A small servo motor has to drive the hollow input of a strain wave reducer on the same axis, inside a robot's elbow. Measured from the motor's mounting face, its shaft is 14 mm across with a 5 mm key and ends at 29 mm; the motor's pilot stands out 3 mm. The reducer's input ends at 30.5 mm, is 32 mm outside, and has six M3 threads 4.5 deep on a 25.5 mm circle. The housing round them is at least 50 mm in bore. The joint carries up to 2 N m, both ways, at up to 6,000 rpm. The reducer is fitted from one side and the motor is pushed in afterwards from the other, with no access between them. We build 400 robots a year, with one of these in each.

With no access once both are in, this piece must be screwed to the reducer on the bench and let the motor's shaft simply slide in. So it has a plain 14 mm bore with a keyway, and 20 mm of the shaft enters it. At 2 N m the key carries 2/0.007 = 286 N, which is little over that length.

At 6,000 rpm it should run true, so a 32 mm recess, 2.5 deep, centres it on the reducer's input. Six M3x25 screws pass through 21.5 mm of steel and take 3.5 mm of the threads. Their heads end 3 mm short of the motor's pilot. The bolt circle sits close round the bore, so I place the keyway midway between two holes. The body is C45, 38 mm across and 24 long, turned and drilled; the bore runs right through, which lets the keyway be broached.

The model, in OpenSCAD:

```openscad
// Coupling. z = 0 is its motor end, 9 mm from the motor's mounting face, and z runs toward the reducer.

$fn = 96;

shaft = 14;
key = 5;
wave_input = 32;
holes_circle = 25.5;
holes_count = 6;
holes_start = 30;
holes_d = 3.4;
holes_depth = 21.5;
coupling_d = 38;
coupling_l = 24;
chamfer = 0.5;
bore_chamfer = 0.3;  // at the reducer end
eps = 0.01;

// A section revolved about the z axis.
module turned() {
    rotate_extrude()
        polygon([
            [shaft / 2, chamfer],
            [shaft / 2 + chamfer, 0],
            [coupling_d / 2 - chamfer, 0],
            [coupling_d / 2, chamfer],
            [coupling_d / 2, coupling_l - chamfer],
            [coupling_d / 2 - chamfer, coupling_l],
            [wave_input / 2 + chamfer, coupling_l],
            [wave_input / 2, coupling_l - chamfer],
            [wave_input / 2, holes_depth],
            [shaft / 2 + bore_chamfer, holes_depth],
            [shaft / 2, holes_depth - bore_chamfer]
        ]);
}

// DIN 6885 keyway of a hub, on +x.
module keyway() {
    translate([0, -key / 2, -eps])
        cube([shaft / 2 + 0.45 * key, key, holes_depth + 2 * eps]);
}

module coupling_holes() {
    for (k = [0 : holes_count - 1])
        rotate([0, 0, holes_start + 360 * k / holes_count])
            translate([holes_circle / 2, 0, -eps])
                cylinder(d = holes_d, h = holes_depth + 2 * eps);
}

difference() {
    turned();
    keyway();
    coupling_holes();
}
```
